- Closes the hollow arm of a camera yoke and holds the servo that tilts the camera.
- Datum: middle of the yoke's foot, x forward, z up. The cover lies on the arm's outer face.
- Arm: x −20 to 20, from z 48 to 153, upper corners rounded to 16 mm. M3 threads at (0, 54), (−16, 126) and (16, 126).
- Below z 48 the yoke's lid stands out under the cover.
- Servo: its back is level with the arm's outer face, with M2.5 threads at (±7, 117) and (±7, 141). Its shaft is at (0, 135).
- Servo torque: 0.35 N m, 1 N m at peak.
- On top of a mast, in rain.
- 60 a year.

The servo's back already lies level with the arm's face, so one flat plate can both close the arm and carry the servo. A separate bracket inside would take up room and hide its screws.

I cut it by laser from 2 mm 5052-H32. The load is small: the two upper M3 screws are 32 mm apart, so 1 N m makes about 31 N on each. Four M2.5 screws in 2.9 mm holes hold the servo, and the clearance lets its shaft find its own centre before they are tightened. Three 3.4 mm holes match the arm's threads.

The outline follows the arm, with the same 16 mm corners, so no edge stands out to catch a lead. The lower edge starts at z 48.3. That 0.3 mm gap keeps the plate from standing on the lid before it lies flat on the arm.

The plate alone doesn't keep rain out. It goes on with a thin bead of polyurethane sealant round the arm's rim, and a dab under each of the seven screw heads.

The part in build123d (millimetres):

```python
"""Servo cover. x and z count from the middle of the yoke's foot, y from the arm's outer face."""

import math
from build123d import *

CLEAR = {2: 2.4, 2.5: 2.9, 3: 3.4, 4: 4.5, 5: 5.5, 6: 6.6, 8: 9}  # ISO 273, medium


def grid(us, vs):
    return [(u, v) for u in us for v in vs]


def both(size, middle=0):
    return (middle - size, middle + size)


def about(centres, spots):
    return [(a + u, b + v) for a, b in centres for u, v in spots]


LID_T = 3
YOKE_X = 20
YOKE_Y = 55
YOKE_H = 45
YOKE_ARM_Y, TILT_Z, YOKE_COVER_SCREWS = (30, 53), 135, [(0, 54), (-16, 126), (16, 126)]
SERVO_SCREWS = grid(both(7), (-18, 6))
TOP = (0, 0, 1)
FRONT = (1, 0, 0)
LEFT = (0, 1, 0)
RIGHT = (0, -1, 0)
CUT = Mode.SUBTRACT


def at(face, level, spot=(0, 0)):
    """A place on the face that looks that way, z pointing out; spot: the other two coordinates."""
    origin = list(spot)
    origin.insert([abs(c) for c in face].index(1), level)
    return Location(Plane(tuple(origin), x_dir=LEFT if face[0] else FRONT, z_dir=face))


def on(face, level, spots=((0, 0),)):
    return [at(face, level, spot) for spot in spots]


def outline(corners):
    """A sketch through corners (u, v) or (u, v, radius)."""
    points, turns = [Vector(*c[:2]) for c in corners], []
    for k, (point, corner) in enumerate(zip(points, corners)):
        a, b = (points[k - 1] - point).normalized(), (points[(k + 1) % len(points)] - point).normalized()
        radius, half = corner[2] if len(corner) > 2 else 0, math.radians(a.get_angle(b)) / 2
        leg = radius / math.tan(half)
        crown = point + (a + b).normalized() * (radius / math.sin(half) - radius) if radius else None
        turns.append((point + a * leg, crown, point + b * leg))
    edges = []
    for k, (start, crown, end) in enumerate(turns):
        if (start - turns[k - 1][2]).length > 1e-6:
            edges.append(Edge.make_line(turns[k - 1][2], start))
        if crown is not None:
            edges.append(Edge.make_three_point_arc(start, crown, end))
    return Face(Wire(edges))


def oblong(us, vs, radius=0):
    return [(us[0], vs[0], radius), (us[1], vs[0], radius), (us[1], vs[1], radius), (us[0], vs[1], radius)]


def prism(axis, span, corners, mode=Mode.ADD):
    """Extrudes an outline along "x", "y" or "z" over span."""
    low, high = sorted(span)
    plane, way = {"x": (Plane.YZ.offset(low), FRONT), "y": (Plane.XZ.offset(-low), LEFT), "z": (Plane.XY.offset(low), TOP)}[axis]
    extrude(plane * outline(corners), high - low, dir=way, mode=mode)


def spun(places, corners, mode=Mode.ADD):
    """Revolves an outline (radius, height) about each place's z."""
    with BuildPart() as tool:
        revolve(Plane.XZ * outline(corners), Axis.Z)
    with Locations(*places):
        add(tool.part, mode=mode)


def drill(places, d, depth):
    spun(places, oblong((0, d / 2), (-depth, 0)), CUT)


YOKE_ARM = [(-YOKE_X, YOKE_H + LID_T), (YOKE_X, YOKE_H + LID_T), (YOKE_X, TILT_Z + 18, 16), (-YOKE_X, TILT_Z + 18, 16)]
TILT_SERVO_SPOTS = about([(0, TILT_Z)], SERVO_SCREWS)
servo_screws = TILT_SERVO_SPOTS

with BuildPart() as part:
    prism("y", (0, YOKE_Y - YOKE_ARM_Y[1]), [(c[0], max(c[1], YOKE_H + LID_T + 0.3), *c[2:]) for c in YOKE_ARM])
    drill(on(RIGHT, 0, YOKE_COVER_SCREWS), CLEAR[3], 2)
    if servo_screws:
        drill(on(RIGHT, 0, servo_screws), CLEAR[2.5], 2)

result = part.part
```
